Design the rung of a fixed steel ladder that fitters climb to reach a welding gantry. It is welded between two upright stiles, each 40 mm wide and 30 mm deep, whose centres are 546 mm apart. A fitter with tools puts up to 1,500 N on the middle of one rung, with dirty boots and in a dusty hall. Each ladder has 11, so the shop needs 440 a year.

With 440 a year, each rung should be one saw cut and two welds. Square hollow section in S235 allows that: its ends are cut square and butt against the stiles' flat sides, so the length is 546 - 40 = 506 mm.

A 30 mm square matches the stiles' depth, which leaves nothing sticking out front or back, and gives the boot a flat tread where a round bar gives a line. With 1,500 N in the middle, the moment is 1,500 x 506 / 4 = 190 N m. A 2 mm wall has a section modulus of about 1,860 mm³, so the stress is near 102 N/mm². A solid round bar of 20 mm weighs more and would reach 242 N/mm², beyond yield.

On smooth painted steel a dusty or dirty boot can slip. The drawing therefore calls for grit strewn into the wet paint after welding, on the whole upper face, 24 mm wide between the rounded corners and 506 mm long. It goes on when the ladder is painted, so the rung itself stays at one saw cut and two welds. Boots wear the grit down, so the coat has to be renewed wherever the tread has gone smooth.

CAD program (FreeCAD, mm):

```python
"""Ladder rung."""

import FreeCAD as App
import Part
from FreeCAD import Vector

LADDER_W = 546
STILE = (40, 30, 3)
RUNG = (30, 30, 2)  # the upper face gets grit in its wet paint, after welding


def rounded_bar(w, h, corner, length):
    """Solid bar along z, centred on the axis, with rounded long edges."""
    bar = Part.makeBox(w, h, length, Vector(-w / 2, -h / 2, 0))
    long_edges = [e for e in bar.Edges if e.BoundBox.ZLength > length / 2]
    return bar.makeFillet(corner, long_edges)


def box_tube(size, length):
    """Hollow section along z."""
    w, h, wall = size
    corner = 1.5 * wall
    outer = rounded_bar(w, h, corner, length)
    inner = rounded_bar(w - 2 * wall, h - 2 * wall, corner - wall, length)
    return outer.cut(inner)


result = box_tube(RUNG, LADDER_W - STILE[0])
Part.show(result)
```
